This is the insulating front of a hand-held 400 V, 32 A type 2 car connector, used outdoors, 20,000 a year. From the face's centre (flat up, z back), the inlet needs a well 51.8 across, flat at 18.9, 35.5 deep, with tubes of 13.8 and 9.3 ending at z 8; 9 mm sockets for 6 mm pins start at z 10 at (0, 0) and z 13 at (±16, 0) and (±8, −13.9), 5.6 mm ones for 3 mm pins at z 20 at (±8, 11.2). A 4 mm pin locks it from above or either side, just behind z 7, against 750 N; resin poured behind must cover crimps ending at z 52, and two handle halves with a 55.4 mm bore, about 2.5 mm thick, grip it from z 38.7, with a 2.5 mm key each at y 0, and must not turn. When parked, it hangs on a wall holder's catch, about 12 mm wide, which hooks 2.9 mm deep into the top lock opening.

A 750 N pull on one locking pin settles the wall. The bridge ahead of a side slot is 7 mm long and 4.2 thick, so it shears at 750 / (2 × 7 × 4.2) = 13 MPa, low for glass-filled polyamide. A pin in the top notch is the harder case. It bears on 4 × 3 mm at 750 / 12 = 63 MPa, and the bar ahead of it, 17 mm long, 7 deep and 4.1 thick, bends at 750 × 17 / 8 / (4.1 × 7² / 6) = 48 MPa without help from the notch's floor. Moist glass-filled polyamide stands roughly 80 MPa, so the margin there is thin: the first mouldings must be pulled at the notch with 750 N, moist and warm. That material, in a flame-retardant grade, also insulates the sockets.

The outside is 60.4 mm at the face and 61.4 at the well's floor. The top notch, 17 × 10 × 3 mm, leaves about 1.1 mm over the well, so the well stays closed there. Each socket seat is 0.06 mm smaller than its socket, which wedges in and keeps the resin out of the pin's bore. Behind the 3 mm floor a cup runs to z 57 and holds the resin over the crimps.

A 55 mm neck between nose and flange takes the handle halves, and two 2.7 mm keyways stop rotation. Side slides form the neck and slots, a third the notch. The lock openings need checking against the standard before tooling.

CAD program (build123d, mm):

```python
"""Connector nose."""

from collections import namedtuple
from math import radians, tan
from build123d import *

WALL = 3
WELL_R, WELL_FLAT, WELL_DEPTH, TUBE_Z = 25.9, 18.9, 35.5, 8
EARTH_Z, LIVE_Z, PILOT_Z = 10, 13, 20  # mouths of the sockets: earth makes first and breaks last, the pilot breaks first
POWER_PINS = {"PE": (0, 0, EARTH_Z), "N": (16, 0, LIVE_Z), "L1": (-16, 0, LIVE_Z), "L2": (-8, -13.9, LIVE_Z), "L3": (8, -13.9, LIVE_Z)}
SIGNAL_PINS = {"CP": (8, 11.2, PILOT_Z), "PP": (-8, 11.2, PILOT_Z)}
Socket = namedtuple("Socket", "tube pin bore depth groove band strip leaves body length barrel wire core")
POWER = Socket(tube=13.8, pin=6, bore=6.4, depth=23, groove=7.2, band=12, strip=0.2, leaves=12, body=9, length=27, barrel=5.5, wire=3.6, core=4.8)
SIGNAL = Socket(tube=9.3, pin=3, bore=3.4, depth=13, groove=4, band=8, strip=0.1, leaves=8, body=5.6, length=17, barrel=2.8, wire=1.3, core=2.3)
SOCKETS = [(size, *place) for size, pins in ((POWER, POWER_PINS), (SIGNAL, SIGNAL_PINS)) for place in pins.values()]
NOSE_R, NOSE_FLAT, NOSE_L = 30.2, 23.2, WELL_DEPTH + WALL
NECK_R, KEY_W, FLANGE_Z, NOSE_END = 27.5, 2.5, NOSE_L + WALL, NOSE_L + 2 * WALL
CUP_R = NECK_R - WALL
CUP_Z = 57
FLOOR_R = 1
NOTCH, NOTCH_Z = (17, 3, 10), 7  # for the holder's catch and for a car that locks from above
LOCK_SLOT = (6, NOTCH[2], 2)  # through each flank, level with the notch, for a car that locks from the side with a 4 mm pin
UP = (Align.CENTER, Align.CENTER, Align.MIN)


def rib(x, y, length, width, root, tip, draft=0.7):
    """A drafted block, length by width at its tip."""
    grow = 2 * abs(tip - root) * tan(radians(draft))
    return Solid.make_loft([Wire.make_rect(length + g, width + g, Plane((x, y, z))) for g, z in ((grow, root), (0, tip))], True)


def turned(*profile, arc=360):
    """A solid of revolution about Z from (radius, z) corners; half a turn lies toward +X."""
    with BuildPart() as solid:
        with BuildSketch(Plane.YZ):
            Polygon(*profile, align=None)
        revolve(axis=Axis((0, 0, 0), (0, 0, -1)), revolution_arc=arc)
    return solid.part


def lock_slots():
    """The two side locking slots of a type 2 connector; the car's pin bears on their front ends."""
    with BuildPart() as slots:
        with BuildSketch(Plane.YZ.offset(WELL_R - 0.4)):
            with Locations((0, NOTCH_Z)):
                RectangleRounded(*LOCK_SLOT, align=(Align.CENTER, Align.MIN))
        extrude(amount=2 * WALL, taper=-1)
        mirror(about=Plane.YZ)
    return slots.part


with BuildPart() as nose:
    Cone(NOSE_R, NOSE_R + 0.5, WELL_DEPTH, align=UP)
    add(rib(0, NOSE_FLAT + 10, 2 * NOSE_R, 20, WELL_DEPTH, 0, -0.55), mode=Mode.SUBTRACT)
    chamfer(nose.faces().sort_by(Axis.Z)[0].edges(), 1)
    with BuildSketch(Plane.XY.offset(WELL_DEPTH)):
        Circle(WELL_R - 0.1)
        split(bisect_by=Plane.XZ.offset(0.1 - WELL_FLAT))
    extrude(amount=WELL_DEPTH, dir=(0, 0, -1), taper=-0.55, mode=Mode.SUBTRACT)
    add(turned((0, WELL_DEPTH), (NOSE_R + 0.5, WELL_DEPTH), (NOSE_R + 0.6, NOSE_L), (NECK_R, NOSE_L + 0.1), (NECK_R, FLANGE_Z), (NOSE_R, FLANGE_Z + 0.1), (NOSE_R, NOSE_END),
               (CUP_R + 2.3, NOSE_END), (CUP_R + 2.1, CUP_Z), (CUP_R + 0.2, CUP_Z), (CUP_R, NOSE_L), (0, NOSE_L)))
    for z in (WELL_DEPTH, NOSE_L):  # floors of the well and the cup
        fillet(nose.faces().filter_by(Plane.XY).sort_by_distance((0, 0, z))[0].edges(), FLOOR_R)
    for size, x, y, z in SOCKETS:
        tube, mouth, seat = size.tube / 2, size.pin / 2 + 0.25, size.body / 2 - 0.03  # the socket wedges in its seat and shuts the resin out
        with Locations((x, y)):
            add(turned((0, TUBE_Z), (tube - 0.17, TUBE_Z), (tube + 0.13, WELL_DEPTH), (0, WELL_DEPTH)))
            add(turned((0, TUBE_Z), (mouth + (z - TUBE_Z) / 100, TUBE_Z), (mouth, z), (seat, z), (seat, z + size.pin), (seat + (NOSE_L - z - size.pin) / 100, NOSE_L), (0, NOSE_L)), mode=Mode.SUBTRACT)
    with Locations((0, NOSE_FLAT, NOTCH_Z)):
        Box(NOTCH[0], 2 * NOTCH[1], NOTCH[2], align=UP, mode=Mode.SUBTRACT)
    add(lock_slots(), mode=Mode.SUBTRACT)
    with Locations((0, 0, FLANGE_Z)), PolarLocations(NECK_R + WALL, 2):  # keyways against turning in the handle
        Box(2 * WALL, KEY_W + 0.2, WALL, align=UP, mode=Mode.SUBTRACT)

result = nose.part
```
